Wafer pods of different depth are lowered onto the same seat, up to 10 mm off centre. This guide steers one rear corner.

- Axes from the wafer axis, in mm: x rearward, z up, y to the left when looking rearward. The mounting plate's top is z = 0, the pod's seat plane z = 9.
- Pod side at y = -195. Its rear face is at x = 175 on a pod 340 deep and at x = 185 on one 350 deep.
- On the shorter pod the rear corner is bevelled from (105, -195) to (175, -132).
- The plate is 2 mm thick and has slots 4.5 wide, reached from below. They start at (70, -209), (144, -173) and (185, -115) and let a screw move 13 rearward. The plate ends at x = 214.
- Setting the guide for a deeper pod must not change its sideways fit.
- The pod must not pick up static charge. Cleanroom, alcohol wiping.
- Yearly need: 300.

The guide follows the pod's corner in three straight legs: along the side, along the bevel and across the back. The side leg runs parallel to the direction of adjustment. When the guide moves back for a deeper pod, its sideways clearance therefore stays at 2 mm: 1 mm to the line of the foot, and 1 mm more because the slope starts 1 mm below the seat plane.

Behind a 340 mm pod the clearance is also 2 mm. Set back by the full 13 mm, the guide leaves 5 mm behind a 350 mm pod. Its outer face then lies at x = 210, still on the plate.

All three legs have an 8 mm upright foot, then a 45 degree slope 17 mm wide and a 4 mm land at a height of 25. With the clearance, the 16 mm of slope above the seat plane reach a pod 18 mm off, more than the 10 required. Sliding is to be tested.

The material is antistatic acetal, milled, since 300 pieces don't pay for a mould. Three M4 threads, 12 mm deep, take screws from below and leave the sloped faces closed. A 6 mm hole crosses the side leg, 6 mm above the plate.

CAD program (OpenSCAD, mm):

```openscad
// Near rear guide. x = 0 lies 66 behind the wafer axis; y = 0 is on that axis, and z = 0 is the plate's top.

$fn = 96;

GUIDE_H = 25;
GUIDE_W = 21;
GUIDE_FOOT = 8;
GUIDE_Y = 217;
REAR_GUIDE_PATH = [[-6, GUIDE_Y], [47, GUIDE_Y], [131, 142], [131, 88]];  // its outer face
SIGHT_X = 18;
SIGHT_Z = 6;
SIGHT_D = 6;
REAR_GUIDE_SCREWS = [[4, 209], [78, 173], [119, 115]];
GUIDE_THREAD = 12;
eps = 0.01;

function left_normal(a, b) = [a.y - b.y, b.x - a.x] / norm(b - a);

// A path moved to its left.
function beside(path, gap) =
    let (
        last = len(path) - 2,
        normals = [for (i = [0:last]) left_normal(path[i], path[i + 1])]
    )
    [for (i = [0:last + 1])
        let (m = normals[max(i - 1, 0)], n = normals[min(i, last)])
        path[i] + (m + n) * (gap / (1 + m * n))];

// A bar along the path, its inner top edge chamfered down to the foot.
module guide_body() {
    inner = beside(REAR_GUIDE_PATH, -GUIDE_W);
    ridge = beside(REAR_GUIDE_PATH, -(GUIDE_W - (GUIDE_H - GUIDE_FOOT)));
    last = len(REAR_GUIDE_PATH) - 1;

    // five points in the section at each corner of the path
    points = [for (i = [0:last])
        let (o = REAR_GUIDE_PATH[i], r = ridge[i], n = inner[i])
        each [
            [o.x, o.y, 0],
            [o.x, o.y, GUIDE_H],
            [r.x, r.y, GUIDE_H],
            [n.x, n.y, GUIDE_FOOT],
            [n.x, n.y, 0]
        ]];
    sides = [for (i = [0:last - 1], k = [0:4])
        let (a = 5 * i + k, b = 5 * i + (k + 1) % 5)
        each [[b, a, a + 5], [b, a + 5, b + 5]]];
    ends = [
        [0, 1, 2, 3, 4],
        [for (k = [4:-1:0]) 5 * last + k]
    ];
    polyhedron(points = points, faces = concat(sides, ends));
}

mirror([0, 1, 0])
    difference() {
        guide_body();
        for (p = REAR_GUIDE_SCREWS)
            translate([p.x, p.y, -eps])
                cylinder(d = 4, h = GUIDE_THREAD + eps);
        translate([SIGHT_X, GUIDE_Y + eps, SIGHT_Z])
            rotate([90, 0, 0])
                cylinder(d = SIGHT_D, h = GUIDE_W + 2 * eps);
    }
```
